A robot vehicle's left headlamp fills the corner between nose and side panel. We need the body that holds the light strip. The datum is the top outer corner of the flat nose face, 72 mm from the vehicle's middle.
- The lamp's front plane passes through the datum, facing 32 degrees outward and 15 degrees up.
- Light strip: 86 × 18 × 3 mm, sealed, with three emitters of 10 × 14 mm, 10 mm proud and 35 mm apart. Two screw holes lie midway between them.
- Fixing: a vertical sheet tab running back from the datum, with screw holes 11 mm back and 32 mm down, and 23 mm back and 40 mm down.
- The bonnet's brow covers the top 11 mm of the plane.
- A 2 mm panel below runs from 50 mm out and 99 mm down to 121 mm out and 56 mm down. The side panel, of the same sheet, rises from there to 107 mm out at the top, 10 mm above the datum. These are the outside faces of both.
- Rain and knocks. 200 a year.

The neighbours meet at odd angles, and only 200 are needed, so I print it in PA12 powder. A mould would need a slide for the screw holes in the side pad, and could not be paid back at this number.

A 4 mm bezel lies in the lamp's plane, cut back to leave 0.6 mm to the two panels. Behind it a recess 22 mm deep narrows from 122 mm wide to 87 mm, with two slanted ribs. Its walls are 2.5 mm wide along the lamp's plane, but they slant: at the recess's lowest corner, just behind the bezel, only 1.1 mm is left square to the wall. That is too thin for knocks. Before it is printed, the walls' outside must start 6.5 mm beyond the opening instead of 2.5 mm, which leaves about 2.5 mm there. Three windows of 10.8 × 14.8 mm let the emitters through with 0.4 mm all round.

The back is 9 mm thick, so the strip's two tapping screws get pilots 7.5 mm deep without breaking through. The strip is sealed itself, so the housing needs no lens.

A pad of 24 × 20 × 10 mm meets the nose's tab, with two 2.3 mm pilots 8.5 mm deep. Two screws stop it from turning.

The part in CadQuery (millimetres):

```python
"""Left lamp housing."""

from math import radians, tan
import cadquery as cq

SIDES = -1, 1
X, Y, Z = cq.Vector(1, 0, 0), cq.Vector(0, 1, 0), cq.Vector(0, 0, 1)
SKIN = 2
RIVNUT_RIM = 1.5
RAIL_TOP = 336.5
SIDE_TOP = RAIL_TOP + RIVNUT_RIM + SKIN
SIDE_LEAN = 12
CREASE_Y = 216
CREASE_Z = 166.5
FRONT_ARCH = ((-411, 274), (-406, 288), (-194.5, 288), (-159, CREASE_Z))
JOWL_Y = 122
JOWL_Z = 231
FACE_TOP, FACE_BOTTOM, NOSE_CORNER, NOSE_HALF = (-506, 330), (-530, 256), (-435, 179), 72  # NOSE_HALF is half the width of the flat nose face
BROW = 11
LAMP_OPENING = ((5, -21), (120, -20), (121, -50), (41, -89), (-1, -66))
LAMP_BACK = ((28, -19), (115, -19), (115, -37), (50, -40), (28, -39))
LAMP_DEPTH, LAMP_WALL, LAMP_BACK_T, BEZEL = 22, 2.5, 9, 2
LAMP_PAD_AT, LAMP_PAD, PILOT_D = (-489, 294), (24, 20, 10), 2.3
LAMP_SCREWS = [(LAMP_PAD_AT[0] + s * 6, LAMP_PAD_AT[1] - s * 4) for s in SIDES]
LED_U = 73
LED_V = -28.5
LED_PITCH = 35
LED_SIZE = (10, 14)
LAMP_RIB_W, LAMP_RIB_V, LAMP_RIB_DEPTH, LAMP_RIB_TIPS = 22, -37, 14, ((27, -81), (50, -83))


def side_y(z):
    """Half the body's width at height z above the crease."""
    return CREASE_Y - (z - CREASE_Z) * tan(radians(SIDE_LEAN))


def plane_through(a, b, c, toward):
    a, b, c = cq.Vector(a), cq.Vector(b), cq.Vector(c)
    normal = (b - a).cross(c - a).normalized()
    normal = normal if normal.dot(toward) > 0 else -normal
    return cq.Plane(origin=a, xDir=Z.cross(normal), normal=normal)


FACET = plane_through((FACE_TOP[0], -NOSE_HALF, FACE_TOP[1]), (FACE_BOTTOM[0], -NOSE_HALF, FACE_BOTTOM[1]), (NOSE_CORNER[0], -NOSE_CORNER[1], SIDE_TOP), -X)
JOWL_TOP = FRONT_ARCH[0][1]


def inset(corners, back):
    """A flat outline whose edges are all moved inward by back."""
    normal, moved = winding(corners), []
    for k, corner in enumerate(corners):
        before, after = (corner - corners[k - 1]).normalized(), (corners[(k + 1) % len(corners)] - corner).normalized()
        turn = normal.cross(before).dot(after)
        moved.append(corner + (after - before) * (back / turn))
    return moved


def winding(corners):
    return sum((a.cross(b) for a, b in zip(corners, corners[1:] + corners[:1])), cq.Vector(0, 0, 0)).normalized()


def lamp_section(corners, depth, grow=0):
    outline = inset([cq.Vector(u, v, 0) for u, v in corners], -grow)
    return cq.Wire.makePolygon([p + Z * depth for p in outline], close=True)


def make_left_lamp_housing():
    """On the corner facet: a bezel, a recess with two slanted ribs and three windows, and a pad that is screwed to the nose's tab.

    Drawn from the datum, with x outward along the lamp's plane, y up it and z out of it. The neighbours' figures count from the floor
    midway between the vehicle's axles, with the nose toward -x and the left side toward -y.
    """
    local, gap, back = cq.Location(FACET).inverse, SKIN + 0.6, -LAMP_DEPTH - LAMP_BACK_T
    side = plane_through((0, -CREASE_Y, CREASE_Z), (1, -CREASE_Y, CREASE_Z), (0, -side_y(SIDE_TOP), SIDE_TOP), Y)
    jowl = plane_through((0, -JOWL_Y, JOWL_Z), (1, -JOWL_Y, JOWL_Z), (0, -side_y(JOWL_TOP), JOWL_TOP), Z)

    def to_lamp(piece):
        """A piece drawn in the vehicle's frame, brought into the lamp's."""
        return piece.newObject([shape.moved(local) for shape in piece.vals()])

    housing = (
        cq.Workplane("XY")
        .polyline([(-8, -BROW - 0.6), (150, -BROW - 0.6), (150, -50), (43, -106), (-18, -74)])
        .close()
        .extrude(BEZEL, both=True)
        .edges(cq.selectors.NearestToPointSelector((43, -106, 0)))
        .fillet(20)
    )
    shell = cq.Solid.makeLoft(
        [
            lamp_section(LAMP_OPENING, -BEZEL, LAMP_WALL),
            lamp_section(LAMP_BACK, -LAMP_DEPTH - 2, LAMP_WALL + 1),
            lamp_section(LAMP_BACK, back, LAMP_WALL + 1),
        ],
        True,
    )
    housing = housing.union(cq.Workplane(obj=shell))

    # room for the neighbouring panels
    for plane, offset in ((side, gap), (jowl, gap), (cq.Plane.named("XZ"), NOSE_HALF + 0.5)):
        housing = housing.cut(to_lamp(cq.Workplane(plane).workplane(offset=offset).rect(2000, 2000).extrude(-500)))

    pad = cq.Workplane("XZ", origin=(LAMP_PAD_AT[0], -NOSE_HALF, LAMP_PAD_AT[1])).rect(*LAMP_PAD[:2]).extrude(LAMP_PAD[2])
    housing = housing.union(to_lamp(pad))

    # the recess, less its ribs
    recess = cq.Workplane(
        obj=cq.Solid.makeLoft(
            [lamp_section(LAMP_OPENING, BEZEL, 0.5), lamp_section(LAMP_OPENING, -BEZEL), lamp_section(LAMP_BACK, -LAMP_DEPTH)],
            True,
        )
    )
    for s, (tip_u, tip_v) in zip(SIDES, LAMP_RIB_TIPS):
        root = LED_U + s * LED_PITCH / 2
        sections = ((root, LAMP_RIB_W, LAMP_RIB_V, LAMP_RIB_DEPTH), (tip_u, 3, tip_v, BEZEL + 0.5))
        rib = cq.Solid.makeLoft(
            [
                cq.Wire.makePolygon(
                    [cq.Vector(u + i * wide / 2, v, z) for i, z in ((-1, -deep), (1, -deep), (1, back), (-1, back))],
                    close=True,
                )
                for u, wide, v, deep in sections
            ],
            True,
        )
        recess = recess.cut(cq.Workplane(obj=rib))
    housing = housing.cut(recess)

    windows = (
        cq.Workplane("XY", origin=(LED_U, LED_V, back))
        .rarray(LED_PITCH, 1, 3, 1)
        .rect(LED_SIZE[0] + 0.8, LED_SIZE[1] + 0.8)
        .extrude(LAMP_BACK_T + 0.5)
        .edges("|Z")
        .fillet(2)
    )
    led_pilots = (
        cq.Workplane("XY", origin=(0, 0, back))
        .pushPoints([(LED_U + s * LED_PITCH / 2, LED_V) for s in SIDES])
        .circle(PILOT_D / 2)
        .extrude(LAMP_BACK_T - 1.5)
    )
    pad_pilots = (
        cq.Workplane("XZ", origin=(0, -NOSE_HALF, 0))
        .pushPoints(LAMP_SCREWS)
        .circle(PILOT_D / 2)
        .extrude(LAMP_PAD[2] - 1.5)
    )
    return housing.cut(windows).cut(led_pilots).cut(to_lamp(pad_pilots))


result = make_left_lamp_housing()
```
